- A closable opening in the top of a model submarine's dry hull. The owner pumps air in through it to look for leaks, then shuts it.
- Datum: the flat seat on the hull, on the port's axis; heights run outward.
- Hull: ABS, 3.9 mm thick here, with an 8.1 mm hole in a 15 mm round seat. The equipment inside must slide past, so nothing may stand out under the wall.
- Deck: its underside is at 2.9 mm. Above the port it has an opening 14 mm wide for the plug's head.
- Plug: an M5 x 6 screw with a 9.5 mm head, on an O-ring of 5 x 1 mm. For the test an M5 hose barb takes its place.
- Pressure: 0.2 bar from outside, about 0.1 bar from inside.
- Flooded with fresh or pool water; opened many times.
- 1,000 a year.

A thread that is opened again and again would wear out in ABS, so a brass piece carries it and is bonded into the hull for good. It is round all over, and turned from bar.

The 8 mm shank is 3.5 mm long, 0.4 mm short of the wall's inner face, so the equipment slides past it. The head is 12 mm across and 2.5 mm high. It gives the glue a flat ring to seal on and stays 0.4 mm under the deck.

Shank and head together are 6 mm long, the plug's own length, and 4.2 mm of that is M5 thread. At the top a recess, 7.6 mm wide and 0.8 mm deep, takes the O-ring. The plug's head closes metal to metal on the rim, so that the 1 mm cord is always squeezed by 20%, however hard the owner turns the screw.

The screw's full thread may end up to 1.6 mm, two pitches, short of its head, and the recess clears only 0.8 mm of that; if the port's thread began right under the recess, the head could jam 0.8 mm high and leave the cord loose. So the first 1 mm under the recess is bored out to 5.3 mm, and the port's thread begins 1.8 mm below the rim.

The part in FreeCAD (millimetres):

```python
"""Test port. With z = 0 under its head, which has a recess for the plug's O-ring."""

import FreeCAD as App
import Part
from FreeCAD import Vector

TEST_PORT = (8, 3.5)
TEST_PORT_HEAD = (12, 2.5)
TEST_PLUG = (5, 6, 9.5, 3.7)
TEST_SEAL_ROOM = (7.6, 0.8)
TEST_RELIEF = (5.3, 1)  # under the recess; the plug's full thread may end 1.6 mm short of its head


def rims(part, radius):
    """A piece's round edges of one radius."""
    return [edge for edge in part.Edges if isinstance(edge.Curve, Part.Circle) and abs(edge.Curve.Radius - radius) < 1e-6]


def rim(part, radius, z):
    return [edge for edge in rims(part, radius) if abs(edge.Curve.Center.z - z) < 1e-6]


(d, length), (head_d, head_l) = TEST_PORT, TEST_PORT_HEAD
port = Part.makeCylinder(d / 2, length, Vector(0, 0, -length))
port = port.fuse(Part.makeCylinder(head_d / 2, head_l)).removeSplitter()
port = port.makeChamfer(0.3, rim(port, d / 2, -length))
port = port.cut(Part.makeCylinder(TEST_PLUG[0] / 2, length + head_l + 2, Vector(0, 0, -length - 1)))  # M5
for radius, depth in (
    (TEST_SEAL_ROOM[0] / 2, TEST_SEAL_ROOM[1]),
    (TEST_RELIEF[0] / 2, TEST_SEAL_ROOM[1] + TEST_RELIEF[1]),
):
    port = port.cut(Part.makeCylinder(radius, depth + 1, Vector(0, 0, head_l - depth)))

result = port.removeSplitter()
Part.show(result)
```
